The outer edge of a robot hand's palm carries the little finger and folds 35° toward the thumb. Datum: the little finger's knuckle axis; X to the thumb, Y to the back of the hand, Z to the fingertip.

- Fold drive: barrel 13 mm across and 13 long, axis along Z at x = y = 0, centred at z = -32.4, tail toward +X. It goes in from +X. Lower end: output with flats 4.04 apart, and an M2 screw from below with a head 8 × 0.5. Upper end: 4 mm stub in a bush 7 × 1.5.
- Knuckle drive: 13 × 13, down to z = -19.8, then a foot 4.5 thick to z = -23.6 with M2 screws at x = -4.2 and 2, z = -21.8, put in from behind. Two leads of three 0.6 mm cores leave its tail at x = 5.1 and run into the palm.
- Palm faces at y = -10.5 and 15.5. A rubber pad sits on y = -8.8.
- The palm frame lies below z = -41.8, and beyond a line from x = 7.5 there to x = 13.4 at z = 1.5. Its inside corner is rounded 2.2.
- Fold torque 0.7 N m, 1.2 in a knock. Dry rooms. 300 a year.

Two drives at right angles have to sit in one small block, so I mill it from 7075-T6 and leave both pockets open toward +X.

The lower pocket is a fork with cheeks 1.95 mm thick. The lower cheek has a 4 mm slot, 0.04 tight on the output's flats and widening toward its mouth, so that the drive slides in sideways. The upper cheek has a 7.02 mm bore for the bush and a 4.2 mm slot for the stub. The front of the fork is relieved in steps, to clear the drive's tail as the palm folds.

The upper pocket is 13.1 mm deep from front to back. Its front wall has a step under the foot, with 6.5 mm of M2 thread at x = -4.2 and 5.1 at x = 2, where the hole that lets the bush in cuts into the step. Two 3.9 mm holes from the back let the screw heads through.

The inner side slants with the palm frame and stays about 2 mm clear of it while the palm is open. At 35° its front edge comes within 0.2 mm of the frame's rounded inside corner, at the foot. The front is sunk 1.7 mm for the pad.

The model, in build123d:

```python
"""Palm segment."""

import math
from functools import cache
from build123d import *

BARREL_R = 6.5
HALF = 6.5
GAP = 0.15  # between barrel and cheek
CHEEK_IN = HALF + GAP
CHEEK_OUT = 8.6
SWING = 0.2  # room round whatever turns
TAIL = 19.8
IDLE_BUSH = (4, 7, 1.5)
RETAIN = 0.02
IDLE_AT = HALF + 0.1
KEY = 4
KEY_L = 7
KEY_R = 0.8
KEY_HEAD, HEAD_T = 8, 0.5  # the wafer-head screw in the output's end: diameter and thickness of its head
LEAD_IN = 0.3
FOOT_HALF = 2.25
FOOT_SIDE = 4.2
FOOT_HOLES = [(-4.2, 21.8), (2, 21.8)]
BED_END = TAIL + 0.2  # where the step under a foot begins
PALM_FRONT = -12.5
PALM_BACK = 13.5
PALM_PAD_SEAT = -10.8
FINGER_Y = -2
FOLD_AT, SEGMENT_TOP, SEGMENT_SIDE = -32.4, -10.3, -9.4  # the palm segment, measured from the little knuckle
SEGMENT_FOOT = FOLD_AT - CHEEK_OUT
SEGMENT_EDGE = (4.6, 1.2)  # its inner front edge at top and foot
CUT = Mode.SUBTRACT
HERE = Location()
PLANES = {"X": Plane.YZ, "Y": Plane.XZ, "Z": Plane.XY}
WAYS = {"X": Vector(1, 0, 0), "Y": Vector(0, 1, 0), "Z": Vector(0, 0, 1)}


def outline(*corners):
    """A face through corners (u, v), or (u, v, radius) where the corner is rounded."""
    spots, bends = [Vector(c[0], c[1]) for c in corners], []
    for k, corner in enumerate(corners):
        at = spots[k]
        a, b = (spots[k - 1] - at).normalized(), (spots[(k + 1) % len(spots)] - at).normalized()
        half, r = math.acos(max(-1, min(1, a.dot(b)))) / 2, corner[2] if len(corner) > 2 else 0
        bends.append((at + a * r / math.tan(half), at + (a + b).normalized() * (r / math.sin(half) - r), at + b * r / math.tan(half)) if r else (at,))
    edges = []
    for bend, following in zip(bends, bends[1:] + bends[:1]):
        edges += [Edge.make_three_point_arc(*bend)] if len(bend) > 1 else []
        edges += [Edge.make_line(bend[-1], following[0])] if (bend[-1] - following[0]).length > 1e-6 else []
    face = Face(Wire(edges))
    return face if face.normal_at().Z > 0 else -face


def panel(u0, v0, u1, v1, r=0):
    return outline((u0, v0, r), (u1, v0, r), (u1, v1, r), (u0, v1, r))


def disc(d, at=(0, 0)):
    return Face(Wire.make_circle(d / 2, Plane((*at, 0))))


def slot(width, a, b):
    along = (Vector(b) - Vector(a)).normalized() * width / 2
    across, a, b = Vector(-along.Y, along.X), Vector(a) - along, Vector(b) + along
    return outline(*((p.X, p.Y, width / 2) for p in (a - across, b - across, b + across, a + across)))


def prism(sketch, axis, start, end, mode=Mode.ADD, at=HERE):
    """Extrudes a sketch along an axis. Its u, v are y, z for X; x, z for Y; x, y for Z."""
    placed = at * Pos(WAYS[axis] * start) * PLANES[axis].location
    way = (at * Pos(WAYS[axis])).position - at.position
    return extrude([placed * f for f in sketch.faces()], amount=abs(end - start), dir=way * (end - start), mode=mode)


def holes(d, spots, axis, start, end, at=HERE):
    prism(Sketch([disc(d, spot) for spot in spots]), axis, start, end, CUT, at)


def flare(wide, narrow, spot, axis, mouth, way, at=HERE):
    """A 90 degree cone at a hole's mouth; way is the side that the mouth looks to."""
    origin = (PLANES[axis].location * Pos(spot)).position + WAYS[axis] * mouth
    add(at * Solid.make_cone(wide / 2, narrow / 2, (wide - narrow) / 2, Plane(origin, z_dir=WAYS[axis] * -way)), mode=CUT)


def seat(d, spot, axis, mouth, end, at=HERE, lead_in=LEAD_IN):
    """A bore that something is pressed or slid into."""
    holes(d, [spot], axis, mouth, end, at)
    flare(d + 2 * lead_in, d, spot, axis, mouth, math.copysign(1, mouth - end), at)


def key_seat(at=HERE, open_to=None):
    """The drive cheek's hole, tight on the key's flats. A fork in one piece has a slot that widens toward its mouth; there the screw's head centres the key."""
    side = [(KEY / 2, -KEY_L / 2, KEY_R), *([(KEY / 2, KEY_L / 2 - KEY_R), (KEY / 2 + 2 * LEAD_IN, 9)] if open_to else [(KEY / 2, KEY_L / 2, KEY_R)])]
    corners = [(sign * u, v * (open_to or 1), *r) for sign in (1, -1) for u, v, *r in side[::sign]]
    prism(outline(*corners), "X", -CHEEK_OUT, -CHEEK_IN, CUT, at)
    holes(KEY_HEAD + 0.1, [(0, 0)], "X", -CHEEK_OUT - 1, HEAD_T - CHEEK_OUT, at)


def idler_seat(at=HERE, open_to=None):
    """The idler cheek's seat for its bush: blind, or through with a slot for the stub."""
    if open_to:
        seat(IDLE_BUSH[1] + RETAIN, (0, 0), "X", CHEEK_OUT, CHEEK_IN, at)
        prism(slot(IDLE_BUSH[0] + 0.2, (0, 0), (0, 9 * open_to)), "X", CHEEK_IN, CHEEK_OUT, CUT, at)
    else:
        seat(IDLE_BUSH[1] + RETAIN, (0, 0), "X", CHEEK_IN, IDLE_AT + IDLE_BUSH[2], at)


TAIL_DOWN = Rot(180, 0, 0)
FOLD_IN_SEGMENT = Pos(0, 0, FOLD_AT) * Rot(0, -90, 0) * TAIL_DOWN  # cover up, tail into the palm
SEGMENT_FRONT, SEGMENT_BACK, SEGMENT_SEAT = PALM_FRONT - FINGER_Y, PALM_BACK - FINGER_Y, PALM_PAD_SEAT - FINGER_Y
SEGMENT_PAD = outline((-12, SEGMENT_FOOT + 1), (SEGMENT_EDGE[1] - 1.6, SEGMENT_FOOT + 1, 1.6), (SEGMENT_EDGE[0] - 1.6, SEGMENT_TOP - 1, 1.6), (-12, SEGMENT_TOP - 1))


@cache
def segment_form():
    def plan(z, edge):
        return Pos(0, 0, z) * outline((SEGMENT_SIDE, SEGMENT_FRONT, 3.5), (edge, SEGMENT_FRONT, 0.6), (edge + 4.6, -3.6, 3), (edge + 4.6, SEGMENT_BACK, 1.5),
                                      (SEGMENT_SIDE, SEGMENT_BACK, 3))
    with BuildPart() as form:
        loft([plan(SEGMENT_FOOT, SEGMENT_EDGE[1]), plan(SEGMENT_TOP, SEGMENT_EDGE[0])], ruled=True)
    return form.part


with BuildPart() as segment:
    add(segment_form())
    prism(SEGMENT_PAD, "Y", -12, SEGMENT_SEAT, CUT)
    # The fork round the fold drive, eased at the front in two steps for its 35 degrees
    r = BARREL_R + SWING
    steps = [(-r, -r), (-2.2, -r), (-2.2, -r - 1), (-0.8, -r - 1), (-0.8, -12), (20, -12), (20, r), (-r, r)]
    prism(outline(*steps), "Z", FOLD_AT - CHEEK_IN, FOLD_AT + CHEEK_IN, CUT)
    key_seat(FOLD_IN_SEGMENT, 1)
    idler_seat(FOLD_IN_SEGMENT, 1)
    # The little knuckle's bed; its screws go in from behind
    top = FOLD_AT + CHEEK_OUT
    prism(outline((-BARREL_R - 0.05, 0), (BARREL_R + 0.05, 0), (BARREL_R + 0.05, top, 1.6), (-FOOT_HALF, top), (-FOOT_HALF, -BED_END), (-BARREL_R - 0.05, -BED_END)),
          "X", -HALF - 0.05, 12, CUT)
    holes(IDLE_BUSH[1] + 2 * LEAD_IN, [(0, 0)], "Z", top, -TAIL)
    prism(panel(-4, top, 0, -TAIL + 2), "X", FOOT_SIDE + 0.2, 12, CUT)  # room for the finger's leads as the palm folds
    holes(2, FOOT_HOLES, "Y", FOOT_HALF, 12, TAIL_DOWN)
    holes(3.9, FOOT_HOLES, "Y", -FOOT_HALF, -SEGMENT_BACK, TAIL_DOWN)

result = segment.part
```
